This is the outer shell of a folding charcoal grill's lower half. Heights are from its lower edge, angles from the front leg. A base plate of 198.95 mm radius and 12 mm height is fixed in its foot. A cone of 198 mm foot radius, sloping in at 20°, slides inside; its foot travels from 12 to 102 mm. Legs 25 mm wide at 0, 120 and 240° swing out through the wall, crossing it up to 92 mm high. An air lever, 12 × 2 mm, crosses it 20 to 22 mm high at 30.5° and again opposite, and must be stopped after 5.5° each way. A 6 mm rod handle comes to rest on the top edge, its middle 194.5 mm out and 121 mm up. The fire's vents, 3,550 mm² in all, draw through this wall. It is used outdoors. Make 20,000 a year.

With no floor, the drum needn't be drawn. I roll it from 0.8 mm stainless 304 strip, weld the seam, and size it to 200 mm radius, which leaves 1.2 mm round the cone's foot. It is pierced last so that it stays round, then coated black.

The top edge is necked in at 36° over 6.5 mm, to 118 mm high. That puts an edge under the rod handle and stiffens the rim, while the open cone still clears it by about 2 mm.

Three cut-outs, open at the bottom, let the drum be lowered over the legs. They are 33 mm wide, 4 mm clear on each side, and 96.5 mm high. The lever's slots are 51 × 3.5 mm, so their ends are its stops.

Air comes through 25 mm holes. The twelve in the lower row alone give 5,900 mm², so the wall doesn't throttle the vents. Eight more sit above. Nine rivet holes near the foot take the base plate. The top edge also has a shallow notch, 82 mm wide.

CAD program (FreeCAD, mm):

```python
"""Drum."""

from math import asin, cos, radians, sin, tan

import FreeCAD as App
import Part
from FreeCAD import Vector

LEGS = (0, 120, 240)
BETWEEN_LEGS = (60, 180, 300)
SHEET = 0.8  # shells
SEAM_GAP = 0.1
RIVET_D = 4
RIVET_PLAY = 0.1
THROUGH = 6  # length of a cutter that stands across a wall
DRUM_R, DRUM_H, DRUM_Z, DRUM_SEAM = 200, 111.5, 68, -67.5
LIP_H, LIP_ANGLE = 6.5, 36
DRUM_HOLE_D, DRUM_HOLE_STEP, DRUM_ROWS = 25, 30, (30, 88)
CUTOUT_W, CUTOUT_H, CUTOUT_R = 33, 96.5, 2.5
NOTCH_W, NOTCH_FLOOR, NOTCH_ANGLE = 82, 101.5, -83
SLOT_W, SLOT_H, SLOT_R = 51, 3.5, 1.4
SLOT_ANGLES = (30.5, 210.5)  # the far slot carries the lever's tail
BASE_RIVET_H, BASE_RIVET_SPREAD = 5, 7.3
PAN_Z = 90
LEVER_T = 2
LEVER_Z = PAN_Z - LEVER_T
MID = SHEET / 2
DRUM_HOLES = ([(a, DRUM_ROWS[0]) for a in range(DRUM_HOLE_STEP // 2, 360, DRUM_HOLE_STEP)]
              + [(a, DRUM_ROWS[1]) for a in range(0, 360, DRUM_HOLE_STEP) if a not in LEGS and abs(a - 360 - NOTCH_ANGLE) > DRUM_HOLE_STEP / 2])
BASE_RIVETS = [(a + side * BASE_RIVET_SPREAD, BASE_RIVET_H) for a in LEGS for side in (-1, 1)] + [(a, BASE_RIVET_H) for a in BETWEEN_LEGS]
SLOT_SILL = LEVER_Z - (SLOT_H - LEVER_T) / 2 - DRUM_Z
CUTOUTS = [(a, CUTOUT_W, 0, CUTOUT_H, CUTOUT_R) for a in LEGS]
DRUM_WINDOWS = [*[(a, SLOT_W, SLOT_SILL, SLOT_SILL + SLOT_H, SLOT_R) for a in SLOT_ANGLES],
                (NOTCH_ANGLE, NOTCH_W, NOTCH_FLOOR, DRUM_H + LIP_H + SLOT_R, SLOT_R)]

# The lip's bend has the sheet's thickness as its inside radius
BEND_R = DRUM_R - 2 * SHEET
BEND_Z = DRUM_H - (SHEET + MID) * tan(radians(LIP_ANGLE / 2))


def turned(body, angle):
    return body.rotated(Vector(0, 0, 0), Vector(0, 0, 1), angle)


def on_bend(radius, angle):
    """The point at that angle on a bend of that radius."""
    return Vector(BEND_R + radius * cos(radians(angle)), 0, BEND_Z + radius * sin(radians(angle)))


def lip(radius):
    """The ends of the lip's straight flank that follows a bend of that radius."""
    lean, top = radians(LIP_ANGLE), DRUM_H + LIP_H
    bend = on_bend(radius, LIP_ANGLE)
    return bend, Vector(bend.x - (top - bend.z) * tan(lean), 0, top)


def pierced(radius, angle, width, low, high, corner):
    # A window in a formed wall is punched from the nearest of four sides, so its ends are slightly skew
    slide = 90 * round(angle / 90)
    half, off = asin(width / 2 / radius), radians(angle - slide)
    y = radius * sin(off) * cos(half)
    across = width * cos(off)
    punch = Part.makeBox(radius, across, high - low, Vector(radius / 2, y - across / 2, low))
    if low == 0:  # open at the lower edge, whose corners it rounds
        below = Part.makeBox(radius, 2 * width, 3 * corner, Vector(radius / 2, y - width, -3 * corner))
        punch = punch.fuse(below).removeSplitter()
    long_edges = [e for e in punch.Edges if e.BoundBox.XLength > radius / 2]
    return turned(punch.makeFillet(corner, long_edges), slide)


outer_bend, outer_top = lip(2 * SHEET)
inner_bend, inner_top = lip(SHEET)

inner_foot = Vector(DRUM_R - SHEET, 0, 0)
outer_foot = Vector(DRUM_R, 0, 0)
outer_wall_top = Vector(DRUM_R, 0, BEND_Z)
inner_wall_top = Vector(DRUM_R - SHEET, 0, BEND_Z)

profile = Part.Wire([
    Part.LineSegment(inner_foot, outer_foot).toShape(),
    Part.LineSegment(outer_foot, outer_wall_top).toShape(),
    Part.Arc(outer_wall_top, on_bend(2 * SHEET, LIP_ANGLE / 2), outer_bend).toShape(),
    Part.LineSegment(outer_bend, outer_top).toShape(),
    Part.LineSegment(outer_top, inner_top).toShape(),
    Part.LineSegment(inner_top, inner_bend).toShape(),
    Part.Arc(inner_bend, on_bend(SHEET, LIP_ANGLE / 2), inner_wall_top).toShape(),
    Part.LineSegment(inner_wall_top, inner_foot).toShape(),
])
drum = Part.Face(profile).revolve(Vector(0, 0, 0), Vector(0, 0, 1), 360 - SEAM_GAP)
drum = turned(drum, DRUM_SEAM + SEAM_GAP / 2)

for d, holes in ((DRUM_HOLE_D, DRUM_HOLES), (RIVET_D + RIVET_PLAY, BASE_RIVETS)):
    for angle, height in holes:
        cutter = Part.makeCylinder(d / 2, THROUGH, Vector(DRUM_R - THROUGH / 2, 0, height), Vector(1, 0, 0))
        drum = drum.cut(turned(cutter, angle))

for opening in CUTOUTS + DRUM_WINDOWS:
    drum = drum.cut(pierced(DRUM_R - MID, *opening))

result = drum
Part.show(result)
```
